- Middle shaft of a toy robot's gear train; it also turns the disc that counts travel. Two per robot, 400,000 a year.
- Origin: its axis at the case floor, z toward the cover, whose face is at 9.2 mm.
- Driven by a 10-tooth nylon pinion, centre 15 mm away, z 0.2 to 5. Drives a 52-tooth nylon gear, centre 16 mm away, z 4.3 to 8.3. Module 0.5, 20 degrees; pinions are shifted +0.3 and wheels −0.3.
- Above the pinion, z 5 to 7, a wheel of 10.85 mm tip radius turns on the same centre.
- Bearings: 3.8 mm bores, z −6.5 to 0 in the case and 9.2 to 10.7 in the cover. The case's bore narrows evenly from the floor, to 3.69 mm at z −6.5.
- Counting disc: its bore is 2.76 mm with a flat 1 mm from the axis; it stops against a shoulder at z −7 and grips 6 mm.
- Load: 25 N mm at most, at up to 290 rpm, greased.

The centres settle the teeth: 15 mm with 10 teeth leaves 50, and 16 mm with 52 leaves 12. Both sets, the journals and the disc's seat are one acetal moulding, so no joint can slip between the teeth and the disc's seat. Acetal also runs well against the nylon neighbours.

The 50-tooth wheel lies at z 1 to 3, under the 52-tooth gear with 1.3 mm to spare. The 12 teeth run from there to z 9 and cover the whole mesh. They carry 25 / 3 = 8.3 N, or 8.3 / (4 × 0.5 × 0.3) = 14 MPa. Their tip radius of 3.65 mm passes the overhead wheel by 0.5 mm.

Journals of 3.6 mm leave 0.2 mm running play, and end play is 0.4 mm. The inner one narrows with its bore, to 3.48 mm at z −6.5, so the play stays 0.2 mm all along. It runs on to z −7 as the disc's shoulder, then a flatted stub of 6 mm. A 1.8 mm core hole from the cover end thins the middle, so the teeth shrink evenly.

The part in CadQuery (millimetres):

```python
"""Second gear."""

import math
import cadquery as cq

THIN = 1.5
FLOAT = 0.2
RIB_DRAFT = 0.5
BOSS_D = 5.6
MODULE, SHIFT, BACKLASH = 0.5, 0.3, 0.1
SMALL, LARGE, LEVELS = (10, 10, 12), (42, 50, 52), (5, 1, 4.3)  # each mesh's teeth, and its wheel's height
FACE = 2
CASE_H = 9.2
GEAR_TOP = CASE_H - FLOAT
JOURNAL_D, JOURNAL_LEVEL, STUB_D, STUB_FLAT, STUB_L = 3.6, -7, 2.8, 1, 6


def post(d, z0, z1):
    """A drafted post, d across at z0 and narrower at z1."""
    high = abs(z1 - z0)
    tip_r = d / 2 - high * math.tan(math.radians(RIB_DRAFT))
    direction = cq.Vector(0, 0, 1 if z1 > z0 else -1)
    return cq.Workplane(obj=cq.Solid.makeCone(d / 2, tip_r, high, cq.Vector(0, 0, z0), direction))


def teeth(count, z0, z1):
    """20 degree involute teeth: a pinion has a tooth on x, a wheel a gap."""
    shift, phase = (SHIFT, 0) if count in SMALL else (-SHIFT, 0.5)
    angle, pitch_r, step = math.radians(20), MODULE * count / 2, 2 * math.pi / count
    base, tip, root = pitch_r * math.cos(angle), pitch_r + MODULE * (1 + shift), pitch_r - MODULE * (1.25 - shift)
    foot = max(base, root + 0.25 * MODULE)
    middle = (foot + tip) / 2
    thick = MODULE * (math.pi / 2 + 2 * shift * math.tan(angle)) - BACKLASH / 2

    def polar(r, a):
        return r * math.cos(a), r * math.sin(a)

    def flank(r, k, side):
        roll = math.acos(base / r)
        half = thick / (2 * pitch_r) + math.tan(angle) - angle - math.tan(roll) + roll
        return polar(r, (k + phase) * step + side * half)

    outline = cq.Workplane("XY", origin=(0, 0, z0)).moveTo(*flank(foot, 0, -1))
    for k in range(count):
        outline = (
            outline.threePointArc(flank(middle, k, -1), flank(tip, k, -1))
            .lineTo(*flank(tip, k, 1))
            .threePointArc(flank(middle, k, 1), flank(foot, k, 1))
            .threePointArc(polar(root, (k + phase + 0.5) * step), flank(foot, (k + 1) % count, -1))
        )
    return outline.close().extrude(z1 - z0)


end = CASE_H + THIN - FLOAT
stub = (
    cq.Workplane("XY", origin=(0, 0, JOURNAL_LEVEL))
    .circle(STUB_D / 2)
    .extrude(-STUB_L)
    .cut(
        cq.Workplane("XY", origin=(0, STUB_FLAT, JOURNAL_LEVEL - STUB_L))
        .box(STUB_D, STUB_D, STUB_L, centered=(True, False, False))
    )
)

result = (
    teeth(LARGE[1], LEVELS[1], LEVELS[1] + FACE)
    .union(teeth(SMALL[2], LEVELS[1] + FACE, GEAR_TOP))
    .union(post(JOURNAL_D, GEAR_TOP, end))
    .union(post(BOSS_D, LEVELS[1], FLOAT))
    .union(post(JOURNAL_D, FLOAT, JOURNAL_LEVEL))
    .union(stub)
    .cut(post(JOURNAL_D / 2, end, LEVELS[1]))
)
```
